A polypropylene vacuum chuck has to come off its spindle for cleaning and return to the same place. You are designing the piece between them. z=0 is the top of the spindle's 12 mm flange; sizes in millimetres.

Spindle: above the flange a head of 7.99 diameter, 8.5 high, tapered over its last 1. Round it runs a 90° V groove, 0.6 deep, centred at z=2.6. Suction comes up through the head and must not leak past it.

Chuck: a bore of 18 from z=0 up to a roof at z=9, and a radial key hole at z=2.8 for a cone-point M3 x 8 screw. Its 45 face, at z=12, may run out by 0.1.

At 10,000 rpm an off-centre wafer pulls sideways on that face with 10.5 N. The motor's peak torque is 0.05 N m. Some solvent gets in. Make 150 a year.

Run-out is decided at the seat: a tilt of 0.01 mm across the 12 mm flange becomes about 0.04 mm across the 45 mm face. I therefore turn seat, bore and outside in one chucking, from 6061 aluminium. A thread or seat cut in the polypropylene itself would creep under the screw.

The bore is 8 mm, a close sliding fit on the head. The M3 thread crosses a 5 mm wall, about ten turns. It lies at 2.8 mm, 0.2 mm above the groove's centre, so the cone bears on the upper flank and pulls the hub down. 

An 8 x 1.5 O-ring sits above the screw, which keeps the screw's hole out of the vacuum. Its groove, 10.4 mm across, leaves 1.2 mm for the cord and squeezes it by 20%.

The outside is 18.1 mm for a press fit in the chuck, with a tapered upper end to start it. Smooth all the way down, it would leave the motor's 0.05 N m, or 5.5 N at this diameter, to friction; that can't be relied on, because the polypropylene creeps and its bore outgrows the hub by about 0.02 mm for every 10 °C of warming, out of a press of only 0.1 mm. If it slipped, only the screw's tail, which stands 2.5 mm into the key hole, would stop the chuck, and with play, so it would knock there at every start and stop. The lower 5 mm therefore has a straight knurl of 0.6 mm pitch, raised to 18.4 mm, to carry the torque. Its ridges bite 0.2 mm deep into the chuck's bore, and 20 °C of warming takes back only 0.02 mm of that. It is rolled before bore and seat are finished, because the roll pushes hard on the work. The key hole must lie over the thread before the knurl bites, as the chuck can't be turned on it afterwards. The 3 mm above the knurl stay plain to seal in the chuck. That seal still rests on the press of 0.1 mm, so a chuck that has sat on its hub for some weeks must still be tested for leaks at 40 °C; if it leaks, the plain band needs a groove and an O-ring of its own.

CAD program (build123d, mm):

```python
"""Chuck hub."""

from build123d import *

EDGE_BREAK = 0.3
SEAL_LEAD_L, SEAL_LEAD = 1, 0.3  # the taper on an end that is pressed in or takes a seal
M3 = 3
HUB_BORE = 8
CHUCK_SCREW_H = 2.8
HUB_D, HUB_L, HUB_PRESS = 18, 9, 0.1
HUB_KNURL_L = 5  # carries the torque; the plain band above it seals in the chuck
HUB_KNURL_FROM, HUB_KNURL_D, HUB_RIDGES = 0.5, 18.4, 96  # clear of the edge break; straight, pitch 0.6
HUB_RIDGE = 0.25  # from a ridge's crest to its root inside the hub
HUB_RING_H = 6.3
HUB_GROOVE_D = 10.4
HUB_GROOVE_W = 2
UP = (Align.CENTER, Align.CENTER, Align.MIN)
CHUCK_SCREW_PLACE = Pos(0, 0, CHUCK_SCREW_H) * Rot(-90, 0, 0)


def profile(*points):
    """Half section of a round piece, as (radius, height)."""
    with BuildSketch(Plane.XZ) as section:
        Polygon(*points, align=None)
    return section.sketch


bore, outside = HUB_BORE / 2, (HUB_D + HUB_PRESS) / 2
section = profile((bore, 0), (outside, 0), (outside, HUB_L - SEAL_LEAD_L), (outside - SEAL_LEAD, HUB_L), (bore, HUB_L))
with BuildPart() as hub:
    revolve(section, Axis.Z)
    chamfer(hub.edges().group_by(Axis.Z)[0] + hub.edges().group_by(Axis.Z)[-1].sort_by(SortBy.LENGTH)[:1], EDGE_BREAK)
    with Locations((0, 0, HUB_RING_H)):
        Cylinder(HUB_GROOVE_D / 2, HUB_GROOVE_W, mode=Mode.SUBTRACT)
    with BuildSketch(Plane.XY.offset(HUB_KNURL_FROM)):
        with PolarLocations(HUB_KNURL_D / 2, HUB_RIDGES):
            Polygon((0, 0), (-HUB_RIDGE, HUB_RIDGE), (-HUB_RIDGE, -HUB_RIDGE), align=None)  # what the roll raises; the valleys it sinks are not drawn
    extrude(amount=HUB_KNURL_L - HUB_KNURL_FROM)
    with Locations(CHUCK_SCREW_PLACE):
        Cylinder(M3 / 2, HUB_D, align=UP, mode=Mode.SUBTRACT)  # tapped

result = hub.part
```
